In a small quadcopter a lithium pouch cell lies loose in a bay, with the circuit board screwed down above it. Something must stop the cell from rattling without hurting the pouch.

- Datum: the cell's top face. The board's flat underside is 1.5 mm above it.
- The cell is 25 mm long and 20 mm wide, weighs 7.4 g, and has long edges rounded to 2.4 mm radius.
- Hold it down with at least 3 N when new, also upside down.
- The pouch may swell by 0.5 mm over its life and must not be pressed hard or at a point.
- It has to stay with the board when the board is lifted out.
- 200,000 a year.

Open-cell polyurethane foam presses gently over a wide area and still gives when the pouch swells. A moulded rib would press along a line and have no travel.

The pad is 2 mm thick in a 1.5 mm gap, so it is squeezed by a quarter. At about 10 kPa over 23 x 16 mm it pushes with 3.7 N, some 50 times the cell's weight. After 0.5 mm of swelling it is at half its free thickness, and still soft.

It is 2 mm shorter than the cell and about as wide as the flat between the rounded edges, so nearly all of it bears. The corners have a 1.5 mm radius, which leaves no sharp point to peel. The foam is self-adhesive on the board's side and is blanked from the roll with a steel-rule die.

CAD program (CadQuery, mm):

```python
"""Cell pad."""

import cadquery as cq

PAD = (23, 16, 2)
PAD_CORNER = 1.5

result = (
    cq.Workplane("XY")
    .box(*PAD, centered=(True, True, False))
    .edges("|Z")
    .fillet(PAD_CORNER)
)
```
